- Closes a two-blade folding propeller hub and supports the upper ends of its blade pins.
- Datum: rotor axis, at the top of the hub's two posts. x runs through both pins.
- Posts: x = ±14 to ±23.6, 22 mm wide, each with an M4 thread at x = ±19.
- Pins: 8 mm, at x = ±38, standing 3.5 mm above the datum. They must not escape upwards.
- A 16 mm washer round each pin presses up against the cap with 140 N from a spring. At 4,400 rpm the blade's lift adds 60 N.
- At 4,400 rpm each blade pulls its pin outwards with 2.9 kN; about half reaches the cap.
- Nothing limits the height above.
- Outdoors, in spray.
- 12,000 a year.

The cap is a tie between two pins that pull apart with about 1.5 kN. I mill it from 6061-T6 bar, since the pin seats need true spacing, and anodise it.

It is 98 × 22 × 5 mm with round ends centred on the pins, which leaves 7 mm of metal outside each seat. At the seat about 77 mm² remains, so the pull gives 19 MPa. Spring and lift bend the ends up, and the screws hold the cap down: 200 N × 19 mm on the 70 mm³ left beside a screw hole is 54 MPa. The alloy yields at about 276 MPa.

The seats are 8.1 mm wide and 3.8 mm deep. They are blind, so 1.2 mm of metal keeps the pins in. Two 4.5 mm holes take the M4 screws into the posts.

The underside is cut first, with seats and holes in one set-up. The second set-up faces the top and adds a 1.5 mm chamfer.

CAD program (FreeCAD, mm):

```python
"""Hub cap."""

import FreeCAD as App
import Part
from FreeCAD import Vector

BLADE_PIVOT = 38
PIN_D = 8
HUB_L = 98
HUB_W = 22
CAP_T = 5
HUB_BOLT = 19


def bore(shape, start, d, length):
    return shape.cut(Part.makeCylinder(d / 2, length, start))


def slot(w, h):
    r = h / 2
    x = w / 2 - r
    return Part.Face(Part.Wire([
        Part.LineSegment(Vector(-x, -r, 0), Vector(x, -r, 0)).toShape(),
        Part.Arc(Vector(x, -r, 0), Vector(w / 2, 0, 0), Vector(x, r, 0)).toShape(),
        Part.LineSegment(Vector(x, r, 0), Vector(-x, r, 0)).toShape(),
        Part.Arc(Vector(-x, r, 0), Vector(-w / 2, 0, 0), Vector(-x, -r, 0)).toShape(),
    ]))


CAP_SEAT, CAP_CHAMFER = 3.8, 1.5

cap = slot(HUB_L, HUB_W).extrude(Vector(0, 0, CAP_T))
top_edges = [e for e in cap.Edges if e.CenterOfMass.z > CAP_T - 0.01]
cap = cap.makeChamfer(CAP_CHAMFER, top_edges)
for s in (1, -1):
    cap = bore(cap, Vector(s * HUB_BOLT, 0, 0), 4.5, CAP_T)
    cap = bore(cap, Vector(s * BLADE_PIVOT, 0, 0), PIN_D + 0.1, CAP_SEAT)

result = cap
Part.show(result)
```
